The base plate of a stamping die's upper half hangs from the ram of a 600 kN press. Positions in mm from centre line and entry end, working face up:

- **Guide bushes:** six, pressed into 50 mm seats, at ±158 / 40 and 628, +158 / 350, −158 / 322. The pillars match; the die must not close turned end for end.
- **Stop posts:** six, 30 mm wide with 9 mm bores, at ±158 / 150 and 546, +158 / 302, −158 / 386. They may take 600 kN.
- **Punch stacks:** 250 mm wide, from 5 to 680. Their hole plan carries over.
- **Springs:** 28, 20 mm wide, 75 mm long as fitted, ending 40 mm above this face. Each pushes up to 875 N and must be changeable from the ram side.
- **Ram:** 18 mm T-slots, 360 mm apart, for M16 bolts.

M12 eye bolts lift it. Plan limit 500 × 900 mm; 12 a year.

The springs decide the thickness. Of their 75 mm, 40 mm stand above the working face, so 35 mm lie in the shoe. Another 15 mm takes a 12 mm screw plug, sunk 3 mm below the ram's face. That makes 50 mm, and each spring comes out through its own M22 × 1.5 thread.

The plate is 405 × 685 mm, milled from C45, bored and ground. The guide seats are jig-ground after the faces, so that later work can't shift them. C45 can stay soft: if 600 kN lands evenly, each post's foot sees 100,000 / 643 = 156 N/mm².

Turned end for end on the four outer pillars, the middle seats miss theirs by 4 mm, so the die can't close.

Clamp slots 18 mm wide reach 35 mm in from the sides. They take bolts from 353 mm apart, which covers the ram's 360 mm. Both ends have two M12 threads for eye bolts.

The model, in build123d:

```python
"""Upper shoe, working face up.

Places are listed as they lie on the lower half; turned() gives them on this face. Those alike on both sides need no turning.
"""

from build123d import *

PITCH = 35.5
FIRST_Y = 37.5


def row(n):
    """y of pilot row n; the covers lie between the rows, at n + 0.5."""
    return FIRST_Y + n * PITCH


def pairs(x, ys):
    return [(side * x, y) for y in ys for side in (-1, 1)]


def turned(points):
    return [(-x, y) for x, y in points]


SHOE_W = 405
SHOE_L = 685
EDGE = 1
UPPER_T = 50
PUNCH_BACK_T = 16
HOLDER_T = 20
GAP = 4
STRIPPER_BACK_T = 18
Z_HOLDER = UPPER_T + PUNCH_BACK_T
Z_STRIPPER_BACK = Z_HOLDER + HOLDER_T + GAP
Z_STRIPPER = Z_STRIPPER_BACK + STRIPPER_BACK_T
SCREW = {4: (0.7, 4.5, 8, 5), 5: (0.8, 5.5, 9.5, 5.5), 6: (1, 6.6, 11, 7), 8: (1.25, 9, 14, 9), 12: (1.75, 13.5, 20, 13)}
CORE = {4: 3.3, 5: 4.2, 6: 5, 8: 6.8, 12: 10.2}
TAP_DEPTH = {4: 12, 5: 13, 6: 12, 8: 18, 12: 24}
GUIDE_X = 158
PILLARS = pairs(GUIDE_X, (40, 628)) + [(-GUIDE_X, 350), (GUIDE_X, 322)]
BUSH_SEAT_D = 50
SIDE_X, CORNER_X = 100, 104
SUB_GUIDES = pairs(SIDE_X, (45, 320, 485, 642)) + [(-SIDE_X, 239), (SIDE_X, 219)]
STOPS = pairs(GUIDE_X, (150, 546)) + [(-GUIDE_X, 302), (GUIDE_X, 386)]
CORNER_SCREWS = pairs(CORNER_X, (18, 266, 294, 668))
HOLDER_SCREWS = CORNER_SCREWS + pairs(SIDE_X, (143, 402, 537))
DOWEL_D, DOWELS = 10, pairs(SIDE_X, (99, 374, 590)) + [(-SIDE_X, 184), (SIDE_X, 169)]
DOWEL_SEAT, KNOCK_OUT_D = 15.2, 6.8  # in shoes and strippers a dowel's seat ends at a shoulder, so that it can't wander
CLAMP_W, CLAMP_DEPTH, CLAMP_YS = 18, 35, (100, 572)  # slots for the M16 bolts of a T-slot 18
CLAMPS = pairs(SHOE_W / 2, CLAMP_YS)
EYE_X, EYE_UNDER = 125, 13  # M12 threads for eye bolts, in both ends
CUT_OFF_AT = (0, row(16.5))
PLUG_TAP = 18
PUNCH_TAPS = pairs(22, [0])
PUNCH_SCREWS = [(x, CUT_OFF_AT[1]) for x, _ in PUNCH_TAPS]
BOLTS = pairs(72, (101, 186, 357, 609)) + [(-72, 441), (72, 503)]
BOLT_L = 80
BOLT_ROOM = 11
BOLT_SINK_D = 17.5
DIE_SPRINGS = (pairs(70, (40, row(1), 143, 240, 310, 400, 472, 556, 650))
               + pairs(28, [row(n + 0.5) for n in range(7, 12)]))  # the inner ones give the bending force
SPRING_BORE = 20.5
SPRING_PLUG_D = 22
BASE = (Align.CENTER, Align.CENTER, Align.MIN)


def holes(points, d, z0, z1):
    if points:
        with Locations(*[(x, y, min(z0, z1)) for x, y in points]):
            Cylinder(d / 2, abs(z1 - z0), align=BASE, mode=Mode.SUBTRACT)


def tapped(points, m, z, way=-1, depth=None):
    """Blind threads from the face at z; the core hole goes three pitches deeper."""
    depth = depth or TAP_DEPTH[m]
    holes(points, m, z, z + way * depth)
    holes(points, CORE[m], z, z + way * (depth + 3 * SCREW[m][0]))


def counterbored(points, m, z_head, z_far):
    _, clear, sink_d, sink = SCREW[m]
    holes(points, clear, z_head, z_far)
    holes(points, sink_d, z_head, z_head + (sink if z_far > z_head else -sink))


def end_taps(xs, z):
    for y, way in ((0, 1), (SHOE_L, -1)):
        with Locations(*[Plane((x, y, z), z_dir=(0, way, 0)) for x in xs]):
            Cylinder(12 / 2, TAP_DEPTH[12], align=BASE, mode=Mode.SUBTRACT)
            Cylinder(CORE[12] / 2, TAP_DEPTH[12] + 3 * SCREW[12][0], align=BASE, mode=Mode.SUBTRACT)


def prism(outlines, z0, z1, mode=Mode.SUBTRACT, plane=Plane.XY):
    """Extrudes outlines, each a list of corners (x, y) or (x, y, radius), from z0 to z1 over a plane."""
    for outline in outlines:
        with BuildSketch(plane.offset(z0)) as sketch:
            Polygon(*[corner[:2] for corner in outline], align=None)
            for x, y, *r in outline:
                if any(r):
                    fillet(sketch.vertices().sort_by_distance((x, y))[0], *r)
        extrude(sketch.sketch, z1 - z0, dir=plane.z_dir, mode=mode)


def diamond(at, size):
    return [(at[0] + dx * size, at[1] + dy * size) for dx, dy in ((1, 0), (0, 1), (-1, 0), (0, -1))]


def clamp_slots(places, t):
    """Round-ended slots, chamfered along both rims and down their mouths."""
    for z, grow, depth, taper in ((0, 0, t, 0), (0, EDGE, EDGE, 45), (t, EDGE, -EDGE, 45)):
        with BuildSketch(Plane.XY.offset(z)) as sketch:
            with Locations(*places):
                SlotOverall(2 * (CLAMP_DEPTH + grow), CLAMP_W + 2 * grow)
        extrude(sketch.sketch, depth, taper=taper, mode=Mode.SUBTRACT)
    prism([diamond(at, CLAMP_W / 2 + EDGE) for at in places], 0, t)


def slab(width, ends, t, x=0):
    """A plate with all its edges chamfered."""
    with Locations((x, sum(ends) / 2)):
        block = Box(width, ends[1] - ends[0], t, align=BASE, mode=Mode.PRIVATE)
    add(block.chamfer(EDGE, None, block.edges().filter_by(Axis.Z, reverse=True)))
    prism([diamond((x + side, y), EDGE) for side, y in pairs(width / 2, ends)], 0, t)


t = UPPER_T
with BuildPart() as part:
    slab(SHOE_W, (0, SHOE_L), t)
    clamp_slots(CLAMPS, t)
    holes(turned(PILLARS), BUSH_SEAT_D, 0, t)
    holes(turned(DOWELS), DOWEL_D, t - DOWEL_SEAT, t)
    holes(turned(DOWELS + SUB_GUIDES), KNOCK_OUT_D, 0, t)  # those over the sub-guides take oil to the holder bushes
    holes(PUNCH_SCREWS, SCREW[6][2], 0, t)  # a key reaches the screws of the cut-off punch
    holes(DIE_SPRINGS, SPRING_BORE, 0, t)
    holes(DIE_SPRINGS, SPRING_PLUG_D, 0, PLUG_TAP)
    holes(turned(BOLTS), BOLT_ROOM, 0, t)
    holes(turned(BOLTS), BOLT_SINK_D, 0, Z_STRIPPER - BOLT_L)
    counterbored(HOLDER_SCREWS, 8, 0, t)
    tapped(turned(STOPS), 8, t)
    end_taps((-EYE_X, EYE_X), t - EYE_UNDER)

result = part.part
```
